Each end of a swing shaft needs a retaining washer, the same piece at both ends: 800 a year.

- Front: an aluminium yoke with a 30 mm bore and an 8 mm keyway. The washer lies in a recess 39 mm across and 7 mm deep round the bore. It must pull the yoke on with 15 kN.
- Rear: an aluminium crank hub, 60 mm across, with a 25 mm bore. Here the washer only takes up end play.
- At both ends the shaft stops 1 mm short of the washer's seat and has an M10 thread on its axis.
- Nothing may stand out of the front recess.

The front end sets the size. At 38 mm across, the washer drops into the 39 mm recess and still overlaps the 30 mm bore. Less its edge chamfer and the keyway, it bears on about 340 mm², so 15 kN presses the aluminium with 44 MPa.

It bridges the 1 mm gap over the shaft's end, so I make it of C45 and 7 mm thick, level with the recess's rim. That thickness also takes the whole countersink, 22.4 mm across, for an M10 flat-headed screw. The head lies flush, and its cone centres the washer.

It is a plain turned disc with an 11 mm hole and 0.5 mm chamfers. The smaller rear bore needs nothing different.

CAD program (CadQuery, mm):

```python
"""Shaft washer."""

import cadquery as cq

LEAD_IN = 0.5
SHAFT_WASHER = (38, 7)

diameter, thickness = SHAFT_WASHER

washer = (
    cq.Workplane("XY")
    .circle(diameter / 2)
    .extrude(thickness)
    .edges("%CIRCLE")
    .chamfer(LEAD_IN)
    .faces(">Z")
    .workplane(origin=(0, 0, thickness))
    .cskHole(11, 22.4, 90)
)

result = washer
```
